- Purpose: a clear cover over the display of a portable instrument, fitted from inside the case.
- Datum: centre of the opening, and the underside of the ledge round it.
- Opening: 113.4 x 65.4 mm, corner radius 2.2. The ledge is 2 thick, and the outside should end level with it.
- Eight plastic posts, 2 mm across, point down from the ledge at (±59, 0), (±40, ±35) and (0, ±35). Their spacing scatters by 0.4. Their ends are headed to 4 mm after fitting.
- Below: a steel frame 3.0 under the datum, and the display glass 4.4 under it.
- At least 95 x 55 mm must be clear to look through.
- A thumb may push on the middle with 100 N. The glass must not be touched.
- 5,000 a year, in dusty workshops at 0 to 40 C.

Polycarbonate takes a hard push without shattering, and a polished mould gives it clear faces.

The pane is 113 x 65 mm and fills the opening with 0.2 mm all round, so it locates the part. It stands 2 mm above the flange, level with the outside. The flange is 5 mm wide and 2 thick, lies under the ledge and hides the gate.

Pane and flange together would be 4 mm thick. I hollow the underside over 109.8 x 61.8 mm, which leaves 2.5 mm and a single clear thickness to look through. With 100 N on a 10 mm patch the stress is about 28 MPa. The sag is about 0.176 x 100 x 61.8^2 / (2,300 x 2.5^3) = 1.9 mm, and the glass is 3.9 mm below the pane.

The post holes are 2.6 mm. Their 0.6 mm of room takes up the scatter, so the posts only hold the window. The pane's upper edge is rounded to 0.6 mm.

The model, in OpenSCAD:

```openscad
// Window.

$fn = 96;

FACE_Z = 67;
WALL = 2.5;
INNER_WALL = 2;
THIN = 1.6;
RECESS_Z = FACE_Z - 4;
WINDOW = [113, 65, 2];
LEDGE_Z = RECESS_Z - INNER_WALL;
WINDOW_FLANGE = 5;
POST_HOLE = 2.6;  // ISO 273 coarse: the pane locates the window in its opening, and the posts only hold it
POST_X = (WINDOW[0] + WINDOW_FLANGE) / 2;
POST_Y = (WINDOW[1] + WINDOW_FLANGE) / 2;
POSTS = [for (side = [-1, 1], p = [[POST_X, 0], [-40, POST_Y], [0, POST_Y], [40, POST_Y]]) side * p];
PANE_FILLET = 0.6;
eps = 0.01;

// A size in plan, larger all round.
function grown(size, by) = [size[0] + 2 * by, size[1] + 2 * by, max(size[2] + by, 0.3)];

// A block with rounded corners, from z0 to z1.
module pad(size, z0, z1) {
    radius = size[2];
    translate([0, 0, z0])
        linear_extrude(z1 - z0)
            offset(r = radius)
                square([size[0] - 2 * radius, size[1] - 2 * radius], center = true);
}

// A pad whose top edge is rounded by fillet.
module rounded_pad(size, z0, z1, fillet) {
    radius = size[2];
    steps = $fn / 4;
    profile = [
        [0, z0],
        [radius, z0],
        for (i = [0:steps])
            [radius - fillet + fillet * cos(90 * i / steps), z1 - fillet + fillet * sin(90 * i / steps)],
        [0, z1]
    ];
    hull()
        for (x = [-1, 1], y = [-1, 1])
            translate([x * (size[0] / 2 - radius), y * (size[1] / 2 - radius), 0])
                rotate_extrude()
                    polygon(profile);
}

module flange() {
    pad(grown(WINDOW, WINDOW_FLANGE), -INNER_WALL, 0);
}

module pane() {
    rounded_pad(WINDOW, -eps, RECESS_Z - LEDGE_Z, PANE_FILLET);
}

module pocket() {
    pad(grown(WINDOW, -THIN), -INNER_WALL - eps, RECESS_Z - LEDGE_Z - WALL);
}

module post_holes() {
    for (p = POSTS)
        translate([p[0], p[1], -INNER_WALL - eps])
            cylinder(d = POST_HOLE, h = INNER_WALL + 2 * eps);
}

difference() {
    union() {
        flange();
        pane();
    }
    pocket();
    post_holes();
}
```
